Air enters each finger of a powered glove through this part, from a short soft tube into the first bellows.

- Datum: the rim of the bellows' neck. The neck is LDPE, 8.2 mm inside, 9 mm outside and 2 mm deep.
- On the other side, on the same axis: a polyurethane tube, 6 mm outside and 4 mm inside, 9 mm long. Its end face comes 3.8 mm from the datum. The supply stem fills the far 4.3 mm of its bore.
- A soft pad lies 5 mm below the axis.
- Load: at 60 kPa the bellows pushes the part toward the tube with 7.7 N. At -40 kPa it pulls the other way with about 5 N.
- The tube flexes sideways by a few degrees.
- The bellows joint is permanent, but the tube must come off for repair.
- 1,600 a year.

The two ends need different joints. The bellows end is permanent, so the part is LDPE like the neck and has an 8.2 mm spigot, 2 mm long, to be heat-fused into it. The tube end must come apart, so it is a barb.

The barb is 4.3 mm long. With the supply stem's 4.3 mm in a 9 mm tube, that leaves 0.4 mm between the noses, so the tube can flex. Its 4.8 mm crest stretches the 4 mm bore by a fifth.

The 7.7 N push must not rest on the barb's grip. A shoulder 6 mm across, as wide as the tube, bears on the tube's end. Its ring outside the 4.2 mm shank is 14 mm², so the pressure is 0.5 MPa.

A land 10 mm across and 2 mm long stops the neck and rests on the pad. It tapers to the shoulder over 1.8 mm. The bore is 2.4 mm. The barb's grip must be tested against the 5 N pull. All of it is round, so it is turned from rod.

The model, in FreeCAD:

```python
"""Port link."""

import FreeCAD as App
import Part
from FreeCAD import Vector

LINK_D = 10
FEED_BARB = dict(shank=4.2, crest=4.8, nose=3.8, length=4.3, cone=2.3, bore=2.4)  # for polyurethane tube 6 x 4
TUBE_BARB = dict(shank=3, crest=3.4, nose=2.5, length=6, cone=3, bore=1.5)        # for polyurethane tube 4 x 2.5
FEED_D = 6
NECK_BORE = 8.2
NECK_L = 2
LEAD_IN = 0.3
INLETS = {
    "Port link": dict(barb=FEED_BARB, seat=FEED_D, flare=1.8, land=2, pad="Anchor pad"),
    "Thumb link": dict(barb=TUBE_BARB, seat=4.5, flare=3, land=6, pad="Short pad"),
}
SPIGOT = [(NECK_BORE / 2 - LEAD_IN, -NECK_L), (NECK_BORE / 2, LEAD_IN - NECK_L), (NECK_BORE / 2, 0), (LINK_D / 2, 0)]


def barb_profile(barb, foot):
    """Radius and place along a barb, from its foot to its nose."""
    crest = foot + barb["length"] - barb["cone"]
    return [
        (barb["shank"] / 2, foot),
        (barb["shank"] / 2, crest),
        (barb["crest"] / 2, crest),
        (barb["nose"] / 2, foot + barb["length"]),
    ]


def inlet_profile(name):
    inlet = INLETS[name]
    land = inlet["land"]
    foot = land + inlet["flare"]
    return [*SPIGOT, (LINK_D / 2, land), (inlet["seat"] / 2, foot), *barb_profile(inlet["barb"], foot)]


profile = inlet_profile("Port link")
bore = FEED_BARB["bore"]

outline = [(bore / 2, profile[0][1]), *profile, (bore / 2, profile[-1][1])]
points = [Vector(r, 0, z) for r, z in outline]
face = Part.Face(Part.makePolygon(points + points[:1]))

result = face.revolve(Vector(0, 0, 0), Vector(0, 0, 1), 360)
Part.show(result)
```
